Under the nose of a camera drone, the belly has an opening through which the camera unit hangs. A cover inside the body must close what the camera leaves free. Coordinates are x/y in mm, y forward, alike on both sides.
- The opening's half outline is 38/181, 53/166, 53/112, 27/86, 27/68. The belly's inner face is 1.5 mm below the spacers' ends.
- Four spacers, 6 mm across and tapped M3, end at 30/146 and 23/106.
- The camera's neck sweeps a 32 mm circle about 0/146 and sways a few millimetres. The unit slides in from the nose with the cover already in place.
- The nose wall's inner face is at y 180.
- A key must reach screws above at 10/102 and 24/84.
- Warm air should be able to leave.
- There is no load but air and handling. Sun and dust; 200 a year.

A flat piece does all of this, so I mill it from 1 mm ASA sheet, which stands sunlight and needs no mould. A laser would melt the edges and give off hydrogen cyanide. Screwed to the spacers, it hangs 0.5 mm above the belly's inner face.

At the sides and rear the outline laps the opening by 2 mm. At the front it stops at y 179, 1 mm short of the nose wall, and leaves a 2 mm slit.

A notch 38 mm wide runs from the neck's axis out to the nose. The camera unit can slide in along it, and the neck, which sweeps 32 mm, keeps 3 mm all round for its sway. The price is that the notch itself stays open.

Four 3.4 mm holes take the M3 screws, and four of 6.5 mm let a key through. Three slots, 22 × 4 mm, let air out behind the camera.

CAD program (CadQuery, mm):

```python
"""Chin cover. Hangs from four spacers, and closes the belly's opening from within. The camera unit slides into its notch from the nose."""

import cadquery as cq

CLEAR = {2: 2.2, 2.5: 2.7, 3: 3.4}
NOSE_Y = 189
SHOULDER = 97
ACCESS_D = 6.5
ESC_X = 24
ESC_Y = 73
ESC_SCREW = 11
STEADY_Y = 102
STEADY_SCREW = 10
CAMERA_Y = 146
CHIN = [(38, 181), (53, 166), (53, 112), (27, 86), (27, 68)]  # right half of the belly's opening, which passes the whole camera unit
CHIN_T = 1
CHIN_LAP = 2
CHIN_FRONT = 179
CHIN_NOTCH = 38
CHIN_POSTS = [(30, CAMERA_Y), (23, 106)]


def both_x(points):
    return [(side * p[0], *p[1:]) for p in points for side in (1, -1)]


def closed_x(half):
    """The whole outline from its half at +x."""
    return [*half, *[(-x, y) for x, y in half[::-1] if x]][::-1]


def outline(points, radius):
    wire = cq.Wire.makePolygon([cq.Vector(x, y, 0) for x, y in points], close=True)
    return wire.fillet2D(radius, wire.Vertices())


result = (
    cq.Workplane("XY")
    .add(outline(closed_x(CHIN), 5))
    .toPending()
    .offset2D(CHIN_LAP)
    .extrude(CHIN_T)
    .moveTo(0, CHIN_FRONT + CHIN_NOTCH / 2)
    .rect(2 * SHOULDER, CHIN_NOTCH)
    .cutBlind(CHIN_T)
    # Round the camera's neck, and open to the nose.
    .moveTo(0, NOSE_Y)
    .slot2D(2 * (NOSE_Y - CAMERA_Y) + CHIN_NOTCH, CHIN_NOTCH, 90)
    .cutBlind(CHIN_T)
    .pushPoints(both_x(CHIN_POSTS))
    .circle(CLEAR[3] / 2)
    .cutBlind(CHIN_T)
    .pushPoints(both_x([(STEADY_SCREW, STEADY_Y), (ESC_X, ESC_Y + ESC_SCREW)]))
    .circle(ACCESS_D / 2)
    .cutBlind(CHIN_T)
    .pushPoints([(x, ESC_Y + ESC_SCREW) for x in (-8, 0, 8)])
    .slot2D(22, 4, 90)
    .cutBlind(CHIN_T)
)
```
